This fixed body carries a screwdriver's spindle and brings vacuum to it. Distances run forward from the transducer flange that it butts against.

- Transducer: 14.97 mm pilot, 2 long; 2 mm dowel, 9.25 above the axis, 2 proud.
- Rear bearing 10 x 15 x 4, at 2 to 6, must rest on the pilot.
- Front bearing 9 x 14 x 4.5, at 33.5 to 38, held by an M15 x 0.5 retainer; preload 7.6 N.
- Spindle: 10.95 drum from 12.5 to 27.5, air groove at 20.4; 11.4 collar behind. Goes in from the rear.
- Preload spring: 11 outside, ahead of the drum.
- Frame bore 22; clamping nut, bore 20.05, lies forward of 3 and presses rearward.
- Nose outside: M18 x 0.5 thread ahead of 31.2; bores 18.2, then 18.8 behind 22.6; port at 20.4, any angle.
- Vents at 29.75 and 10.7, any angle.
- -0.6 bar; no rubbing on the drum, no pressure across bearings.
- 600 a year.

The bearing preload is only 7.6 N, so true bores decide the design. Aluminium 6061 is turned from both ends and anodised with its seats masked.

An 11 mm bore surrounds the 10.95 mm drum and seals by its 0.025 mm gap. It is finished together with the front bearing's seat, because about 0.034 mm off centre at either bearing would let the drum touch. The rear bearing's seat is turned from the other end, so the part is first clocked on the finished 11 mm bore, and that seat may lie at most 0.01 mm off its centre. Behind the 11 mm bore the part opens to 13.6 and 15 mm, so the spindle slides in from the rear. The shoulder ahead of the rear bearing stands 0.1 mm clear, which leaves that bearing resting on the pilot.

Outside, a groove at the port and one at each vent run all the way round, so air passes at whatever angle nose and nut stop. Two O-ring grooves, 5 mm either side of the port, are 0.8 mm deep to the nose's bore and squeeze a 1 mm cord by a fifth.

A 21.96 mm flange, 3 mm thick, takes the nut's clamping force. A loose hole for the dowel fixes the angle.

CAD program (CadQuery, mm):

```python
"""Spindle housing, built rearward from its front face at z = 0, with y up; it meets the transducer's flange at z = 43.

Z_... values are distances from the tool's front tip, which lies 24 ahead of that front face.
"""

import cadquery as cq
from math import radians, tan

BODY_D = 26
Z_CARTRIDGE = 24  # front of the spindle housing
Z_FRONT_BEARING = 29
Z_SEAL_LAND = 38.5  # where the nose's thread and vent give way to its two O-rings
Z_PORT = 46.6
Z_COLLAR = 53.8
Z_REAR_BEARING = 61
Z_FLANGE = 64  # the spindle housing's flange
Z_FLEXURE = 65
RETAINER_THREAD = (15, 0.5)
NOSE_THREAD = (18, 0.5)  # takes the nose, and the front ring that locks it
FRONT_BEARING = (9, 14, 4.5, 10.4, 12.6)
REAR_BEARING = (10, 15, 4, 11.4, 13.4)
ORING_CORD = 1
PORT_D = 2
SLEEVE_SHOULDER = 39.5
SLEEVE_L = 54.5
GAP_BORE = 11
Z_WASHER = Z_FRONT_BEARING + FRONT_BEARING[2]
SEAT_D, NECK_D = 22, 20  # the flanges' seat, and the spindle housing under the collar nut
DOWEL_D = 2
DOWEL_R = 9.25
DOWEL_OUT = 2
FLEXURE_PILOT = 2
CARTRIDGE_L = Z_FLEXURE + FLEXURE_PILOT - Z_CARTRIDGE
CARTRIDGE_LAND, CARTRIDGE_PORT, CARTRIDGE_NECK, CARTRIDGE_FLANGE = (z - Z_CARTRIDGE for z in (Z_SEAL_LAND, Z_PORT, Z_COLLAR, Z_FLANGE))
CARTRIDGE_SEAT, CARTRIDGE_REAR = Z_FRONT_BEARING - 0.2 - Z_CARTRIDGE, Z_REAR_BEARING - 0.1 - Z_CARTRIDGE
GAP_FROM, GAP_TO, SPRING_ROOM_D, CUP_ROOM_D = SLEEVE_SHOULDER + 0.2 - Z_CARTRIDGE, SLEEVE_L - 0.3 - Z_CARTRIDGE, 13, 13.6
VENT_D, VENT_GROOVE_W, COLLAR_HOLES = 2, 2.5, 2.5  # the vents open under the nose and in the collar's lowest hole
Z_FRONT_VENT, Z_REAR_VENT = Z_SEAL_LAND - VENT_GROOVE_W / 2, Z_COLLAR + COLLAR_HOLES
CARTRIDGE_HOLES = [(PORT_D, CARTRIDGE_PORT), (VENT_D, Z_FRONT_VENT - Z_CARTRIDGE), (VENT_D, Z_REAR_VENT - Z_CARTRIDGE)]
FRONT_SEAL_D, REAR_SEAL_D = 18.2, 18.8  # the nose's bore is stepped, so that the front O-ring passes the port without touching it
CARTRIDGE_OUT = [(NOSE_THREAD[0], 0, 0.4), (NOSE_THREAD[0], CARTRIDGE_LAND - 1.2), (FRONT_SEAL_D - 0.05, CARTRIDGE_LAND - 0.3), (FRONT_SEAL_D - 0.05, CARTRIDGE_PORT - 2),
                 (REAR_SEAL_D - 0.05, CARTRIDGE_PORT + 2), (REAR_SEAL_D - 0.05, CARTRIDGE_NECK), (NECK_D - 0.02, CARTRIDGE_NECK + 1), (NECK_D - 0.02, CARTRIDGE_FLANGE),
                 (SEAT_D - 0.04, CARTRIDGE_FLANGE), (SEAT_D - 0.04, CARTRIDGE_L, 0.3)]
CARTRIDGE_IN = [(RETAINER_THREAD[0], 0), (RETAINER_THREAD[0], CARTRIDGE_SEAT), (FRONT_BEARING[1], CARTRIDGE_SEAT, 0.2), (FRONT_BEARING[1], Z_WASHER - Z_CARTRIDGE), (SPRING_ROOM_D, Z_WASHER - Z_CARTRIDGE),
                (SPRING_ROOM_D, GAP_FROM), (GAP_BORE, GAP_FROM), (GAP_BORE, GAP_TO), (CUP_ROOM_D, GAP_TO + 1.3), (CUP_ROOM_D, CARTRIDGE_REAR), (REAR_BEARING[1], CARTRIDGE_REAR), (REAR_BEARING[1], CARTRIDGE_L, 0.3)]
ORING_OFFSET, ORING_GROOVE_H, ORING_GROOVE_W = 5, 0.8 * ORING_CORD, 1.4
CARTRIDGE_GROOVES = [*((root, z - Z_CARTRIDGE - VENT_GROOVE_W / 2, z - Z_CARTRIDGE + VENT_GROOVE_W / 2) for root, z in ((16.8, Z_FRONT_VENT), (18.6, Z_REAR_VENT))), (17.4, CARTRIDGE_PORT - 2.5, CARTRIDGE_PORT + 2.5),
                     *((bore - 2 * ORING_GROOVE_H, z - ORING_GROOVE_W / 2, z + ORING_GROOVE_W / 2) for bore, z in ((FRONT_SEAL_D, CARTRIDGE_PORT - ORING_OFFSET), (REAR_SEAL_D, CARTRIDGE_PORT + ORING_OFFSET)))]
CARTRIDGE_RELIEF = (15.2, CARTRIDGE_SEAT - 1, CARTRIDGE_SEAT)


def chamfered(rows):
    """The points (diameter, z) of a turned outline, with its chamfers worked in."""
    points = []
    for i, (d, z, *size) in enumerate(rows):
        if not size:
            points.append((d, z))
            continue
        for k, face in ((i - 1, i == 0), (i + 1, i == len(rows) - 1)):
            way = cq.Vector(-1, 0) if face else cq.Vector((rows[k][0] - d) / 2, rows[k][1] - z).normalized()
            points.append((d + 2 * way.x * size[0], z + way.y * size[0]))
    return points


def chamfered_bore(rows):
    """The same for a bore, whose end chamfers open outward."""
    return [(-d, z) for d, z in chamfered([(-d, *rest) for d, *rest in rows])]


def turned(points, origin=(0, 0, 0)):
    """A solid turned about the z direction through origin, from points (diameter, z)."""
    return (
        cq.Workplane("XZ", origin=origin)
        .polyline([(d / 2, z) for d, z in points])
        .close()
        .revolve(360, (0, 0, 0), (0, 1, 0))
    )


def drilled(diameter, depth, origin):
    """A blind hole from origin down, with the point of a 140 degree drill."""
    tip = -depth - diameter / 2 * tan(radians(20))
    return turned([(0, 0), (diameter, 0), (diameter, -depth), (0, tip)], origin)


housing = turned(chamfered(CARTRIDGE_OUT) + chamfered_bore(CARTRIDGE_IN)[::-1])

for root, start, end in CARTRIDGE_GROOVES:
    housing = housing.cut(
        cq.Workplane("XY", origin=(0, 0, start)).circle(BODY_D).circle(root / 2).extrude(end - start)
    )

relief_d, relief_start, relief_end = CARTRIDGE_RELIEF
housing = housing.cut(
    cq.Workplane("XY", origin=(0, 0, relief_start)).circle(relief_d / 2).extrude(relief_end - relief_start)
)

# the port and the vents, drilled into the bore from below
for diameter, z in CARTRIDGE_HOLES:
    housing = housing.cut(
        cq.Workplane("XZ", origin=(0, -NECK_D / 2, z)).circle(diameter / 2).extrude(-5)
    )

housing = housing.cut(drilled(DOWEL_D + 0.1, DOWEL_OUT + 0.3, (0, DOWEL_R, CARTRIDGE_L)))

result = housing
```
